Food and pots stand on this loose grate, which lies on the open top of a round charcoal grill. The heaviest pot weighs 15 kg and may have three small feet. The grill's top is a flat ring with an outer edge of 158.5 mm radius. Below it the wall widens and is 160.9 mm in radius 4 mm down. The grate must centre itself there and stay put when the grill is carried. Food must not roll off, and the cooking surface must be at least 280 mm across. The grill's carrying handle rises beside the wall at 175 mm radius, so anything wider than that must keep clear of it by 40° or more, and stay within 190 mm. It must be easy to lift with gloves. It meets flames, fat, salt and rain, and should hold heat for searing. 20,000 a year.

Holding heat for searing asks for mass, so the grate is grey cast iron, sand cast and enamelled against fat and rust. Walls are 4 mm or more with 3° of draft, so the pattern draws cleanly.

The rim continues 4 mm below the plate as a skirt of 162.5 mm inner radius. It drops round the grill's top with about 2 mm of play and centres the grate. Above, the rim stands 7 mm high against the 4 mm plate, which keeps food on. The surface inside it is 317 mm across.

Bars 7 mm wide alternate with 8 mm slots. Two cross ribs, 10 mm wide, cut the middle spans to 80 mm and the longest side spans to 95 mm. One pot foot brings 50 N; on a single bar, 50 × 95 / 4 over about 17 mm³ is 70 MPa, well below what grey iron breaks at.

Two opposite ears reach 183 mm radius, 16 mm past the rim and about 70 mm wide, enough for gloved fingers. The upper edges and the skirt's are rounded, since enamel runs thin on sharp ones. So are the lower edges of the slots and ears, by 1 mm: left sharp, they would rust first. The ears' round runs on along the rim between them, so the mould parts level, at the top of the lower rounds. The skirt stands 0.1 mm further in and runs up into the rim's round.

The part in FreeCAD (millimetres):

```python
"""Cooking grate."""

import FreeCAD as App
import Part
from FreeCAD import Vector
from math import atan2, degrees, radians, sqrt, tan

GRATE_R = 167
GRATE_T = 4
DRAFT = 3
GRATE_RIM_H, GRATE_RIM_W, GRATE_WELL_R, GRATE_ROUND = 7, 6.5, 158.5, 1.5
HANDLE_R, HANDLE_ROOT_W, HANDLE_TIP_W, HANDLE_CORNER, HANDLE_BLEND = 183, 86, 70, 7, 2
BAR_ROWS, BAR_PITCH, BAR_GAP, BAR_ROUND, FIELD_R = 20, 15, 8, 1, 145
RIB_X, RIB_W = 45, 10
SKIRT_R, SKIRT_H = 162.5, 4  # the rim runs on down round the grill's top and centres the grate
SKIRT_STEP = 0.1  # the skirt stands so much inside the rim, and runs up into its lower round

ORIGIN = Vector(0, 0, 0)
UP = Vector(0, 0, 1)

rows = [(k - (BAR_ROWS - 1) / 2) * BAR_PITCH for k in range(BAR_ROWS)]
top_r = GRATE_R - GRATE_RIM_H * tan(radians(DRAFT))
inset = GRATE_T * tan(radians(DRAFT))  # draft over the thickness of the plate


def ring(points):
    """Solid of revolution about Z from (radius, z) points."""
    corners = [Vector(r, 0, z) for r, z in points]
    return Part.Face(Part.makePolygon(corners + corners[:1])).revolve(ORIGIN, UP, 360)


def quad(a, b):
    """Flat face between two lines, each given by its lower and upper end."""
    return Part.Face(Part.makePolygon([a[0], b[0], b[1], a[1], a[0]]))


def middle(edge):
    return edge.valueAt((edge.FirstParameter + edge.LastParameter) / 2)


def slot(length, x, y):
    """Cutter for one slot, narrowing downwards."""
    half = (length - BAR_GAP) / 2
    top, bottom = BAR_GAP / 2, BAR_GAP / 2 - inset
    body = quad(
        [Vector(-half, -bottom, 0), Vector(-half, -top, GRATE_T)],
        [Vector(-half, bottom, 0), Vector(-half, top, GRATE_T)],
    ).extrude(Vector(2 * half, 0, 0))
    end = Part.makeCone(bottom, top, GRATE_T, ORIGIN, UP, 180)
    left = end.rotated(ORIGIN, UP, 90).translated(Vector(-half, 0, 0))
    right = end.rotated(ORIGIN, UP, -90).translated(Vector(half, 0, 0))
    return body.multiFuse([left, right]).translated(Vector(x, y, 0))


# plate with its raised rim
grate = ring([(0, 0), (GRATE_R, 0), (top_r, GRATE_RIM_H), (GRATE_R - GRATE_RIM_W, GRATE_RIM_H), (GRATE_WELL_R, GRATE_T), (0, GRATE_T)])
grate = grate.makeFillet(
    GRATE_ROUND,
    [edge for edge in grate.Edges if edge.CenterOfMass.z > 1 and isinstance(edge.Curve, Part.Circle)],
)

# handles: the straight sides run in to the tip arc, with a round at each corner
slope = (HANDLE_ROOT_W - HANDLE_TIP_W) / 2 / (HANDLE_R + 1 - GRATE_WELL_R)
side_y0 = HANDLE_ROOT_W / 2 + slope * GRATE_WELL_R
normal = Vector(slope, 1, 0).normalize()
along = Vector(1, -slope, 0).normalize()
reach = side_y0 * normal.y - HANDLE_CORNER
corner = normal * reach + along * sqrt((HANDLE_R - HANDLE_CORNER) ** 2 - reach**2)
outward = Vector(corner).normalize()
corner_angle = degrees(normal.getAngle(outward))
tip_angle = 2 * degrees(atan2(corner.y, corner.x))

# lines up the wall, where its faces meet
levels = [(0, 0), (GRATE_T, inset)]
root = [Vector(GRATE_WELL_R, HANDLE_ROOT_W / 2 - d / normal.y, z) for z, d in levels]
side = [corner + normal * (HANDLE_CORNER - d) + Vector(0, 0, z) for z, d in levels]
tip = [corner + outward * (HANDLE_CORNER - d) + Vector(0, 0, z) for z, d in levels]
root_2, side_2, tip_2 = [[Vector(p.x, -p.y, p.z) for p in line] for line in (root, side, tip)]
corner_2 = Vector(corner.x, -corner.y, 0)

walls = [
    quad(root_2, root),
    quad(root, side),
    Part.makeLine(*tip).revolve(corner, UP, corner_angle),
    Part.makeLine(*tip_2).revolve(ORIGIN, UP, tip_angle),
    Part.makeLine(*side_2).revolve(corner_2, UP, corner_angle),
    quad(side_2, root_2),
]
caps = []
for z in (0, GRATE_T):
    outline = [edge for wall in walls for edge in wall.Edges if abs(edge.CenterOfMass.z - z) < 1e-4]
    caps.append(Part.Face(Part.Wire(Part.sortEdges(outline)[0])))
handle = Part.Solid(Part.Shell(walls + caps))

grate = grate.multiFuse([handle, handle.rotated(ORIGIN, UP, 180)]).removeSplitter()
grate = grate.makeFillet(
    BAR_ROUND,
    [edge for edge in grate.Edges if abs(edge.CenterOfMass.z - GRATE_T) < 1e-4 and middle(edge).Length > GRATE_R + 1],
)
grate = grate.makeFillet(
    HANDLE_BLEND,
    [edge for edge in grate.Edges if abs(edge.CenterOfMass.z - GRATE_T) < 1e-4 and abs(middle(edge).Length - GRATE_R) < 1],
)

# lower edge of the handles and rim, after the blends that end on it; the mould parts at the top of this round
underside = min(grate.Faces, key=lambda face: face.CenterOfMass.z)
grate = grate.makeFillet(BAR_ROUND, underside.Edges)

# slots between the bars
slots = [slot(2 * RIB_X - RIB_W, 0, y) for y in rows]
for y in rows[1:-1]:
    inner, outer = RIB_X + RIB_W / 2, sqrt(FIELD_R**2 - y**2)
    slots += [slot(outer - inner, side_x * (inner + outer) / 2, y) for side_x in (-1, 1)]
grate = grate.cut(slots)
well = GRATE_WELL_R - GRATE_ROUND
for z in (GRATE_T, 0):  # upper and lower edges
    grate = grate.makeFillet(
        BAR_ROUND,
        [edge for edge in grate.Edges if abs(edge.CenterOfMass.z - z) < 0.1 and edge.Vertexes[0].Point.Length < well],
    )

# skirt under the rim
skirt_draft = SKIRT_H * tan(radians(DRAFT))
skirt_top_r = GRATE_R - SKIRT_STEP
skirt_tip_r = skirt_top_r - (BAR_ROUND + SKIRT_H) * tan(radians(DRAFT))
skirt = ring([(SKIRT_R, 0), (SKIRT_R, BAR_ROUND), (skirt_top_r, BAR_ROUND), (skirt_tip_r, -SKIRT_H), (SKIRT_R + skirt_draft, -SKIRT_H)])
skirt = skirt.makeFillet(BAR_ROUND, [edge for edge in skirt.Edges if abs(edge.CenterOfMass.z + SKIRT_H) < 1e-4])
grate = grate.fuse(skirt).removeSplitter()
grate = grate.makeFillet(
    HANDLE_BLEND,
    [
        edge
        for edge in grate.Edges
        if abs(edge.CenterOfMass.z) < 1e-4
        and isinstance(edge.Curve, Part.Circle)
        and abs(edge.Curve.Radius - SKIRT_R) < 0.01
    ],
)

result = grate
Part.show(result)
```
